Two folding chair legs must move as one, so a crossbar joins them. Each joint is made in two halves; design the half.

Datum: leg axis along Y, crossbar along −X, both in the split plane Z 0.

- Leg: 25 mm tube, running through without a hole or a break
- Crossbar: 25 mm tube, its end at X −16
- If one leg's folding drive fails, the bar carries up to 1.4 N m of twist to that leg
- The tubes have a 1.5 mm wall and must not be drilled
- The frame can be taken apart and set square again with hand tools
- Indoors, dry
- Eight halves a year, four in each machine

Undrilled tubes mean a friction clamp. A twist of 1.4 N m is only 1.4/0.0125 = 112 N at the tube's surface, so printed PA12 with M4 bolts is enough.

The half holds 70 mm of the leg and 48 mm of the crossbar. Its face stops 0.3 mm short of the split plane, which leaves a 0.6 mm gap between two halves for the bolts to close.

Six bolts sit in pairs: one pair on each side of the leg and one further along the bar. Each has a hexagonal pocket, 7.4 mm across flats, that takes either a nut or a cap head. Both halves can then be the same piece, turned over.

The block is 22 mm deep over the leg and 18 mm over the bar, with pockets in the split face to save material. A 20 mm hole opens the outer side.

The part in FreeCAD (millimetres):

```python
"""Tee half."""

import math

import FreeCAD as App
import Part
from FreeCAD import Vector

TUBE = 25
CLEAR = {3: 3.4, 3.5: 3.9, 4: 4.5, 5: 5.5, 10: 10.5}
TEE_HALF, TEE_BAR, CLAMP_GAP = 22, 16, 0.6
TEE_BOLTS = [(x, s * y) for x, y in ((18.5, 25), (-19, 25), (-56, 18)) for s in (-1, 1)]


def outline(corners):
    """A face through corners (x, y) or (x, y, radius)."""
    points, runs, edges = [Vector(c[0], c[1], 0) for c in corners], [], []
    for k, c in enumerate(corners):
        p, r = points[k], c[2] if len(c) > 2 else 0
        a = (points[k - 1] - p).normalize()
        b = (points[(k + 1) % len(points)] - p).normalize()
        half = a.getAngle(b) / 2
        runs.append((p + a * (r / math.tan(half)),
                     p + (a + b).normalize() * (r / math.sin(half) - r),
                     p + b * (r / math.tan(half))))
    for run, following in zip(runs, runs[1:] + runs[:1]):
        if (run[0] - run[2]).Length > 1e-6:
            edges.append(Part.Arc(*run).toShape())
        if (run[2] - following[0]).Length > 1e-6:
            edges.append(Part.LineSegment(run[2], following[0]).toShape())
    return Part.Face(Part.Wire(edges))


def oblong(x0, x1, y0, y1, r=0):
    return outline([(x0, y0, r), (x1, y0, r), (x1, y1, r), (x0, y1, r)])


def hexagon(at, flats, turn=0):
    r = flats / 2 / math.cos(math.pi / 6)
    angles = [math.radians(turn + k * 60) for k in range(6)]
    return outline([(at[0] + r * math.cos(a), at[1] + r * math.sin(a)) for a in angles])


def slab(face, z0, z1):
    return face.translated(Vector(0, 0, z0)).extrude(Vector(0, 0, z1 - z0))


def make_tee_half():
    """X outward along the crossbar, Y along the leg; the pockets take a head or a nut."""
    half = [(25, 35, 5), (-25, 35, 3), (-27, 31), (-42, 31, 3), (-45, 25), (-64, 25, 3)]
    body = slab(outline([*half, *((c[0], -c[1], *c[2:]) for c in reversed(half))]), CLAMP_GAP / 2, TEE_HALF)

    # section (y, z), extruded toward +X
    section = slab(outline([(36, 0), (36, TEE_HALF, 7), (-36, TEE_HALF, 7), (-36, 0)]), -80, 26)
    section.Placement = App.Placement(Vector(0, 0, 0), App.Rotation(Vector(1, 1, 1), 120))
    body = body.common(section)

    body = body.cut(Part.makeBox(53, 72, 4, Vector(-80, -36, TEE_HALF - 4)))
    pockets = [oblong(-41, -26, y0, y1, 2) for y0, y1 in ((-28.5, -15), (15, 28.5))]
    pockets += [oblong(15, 22.5, y0, y1, 2) for y0, y1 in ((-19, -12), (12, 19))]
    for pocket in pockets:
        body = body.cut(slab(pocket, 0, TEE_HALF - 7))

    body = body.cut(Part.makeCylinder(TUBE / 2, 72, Vector(0, -36, 0), Vector(0, 1, 0)))
    body = body.cut(Part.makeCylinder(TUBE / 2, 80 - TEE_BAR, Vector(-80, 0, 0), Vector(1, 0, 0)))
    body = body.cut(Part.makeCylinder(20 / 2, 26, Vector(0, 0, 0), Vector(1, 0, 0)))

    for x, y in TEE_BOLTS:
        body = body.cut(Part.makeCylinder(CLEAR[4] / 2, TEE_HALF, Vector(x, y, 0)))
        body = body.cut(slab(hexagon((x, y), 7.4, 30), 12, TEE_HALF))
    return body.removeSplitter()


result = make_tee_half()
Part.show(result)
```
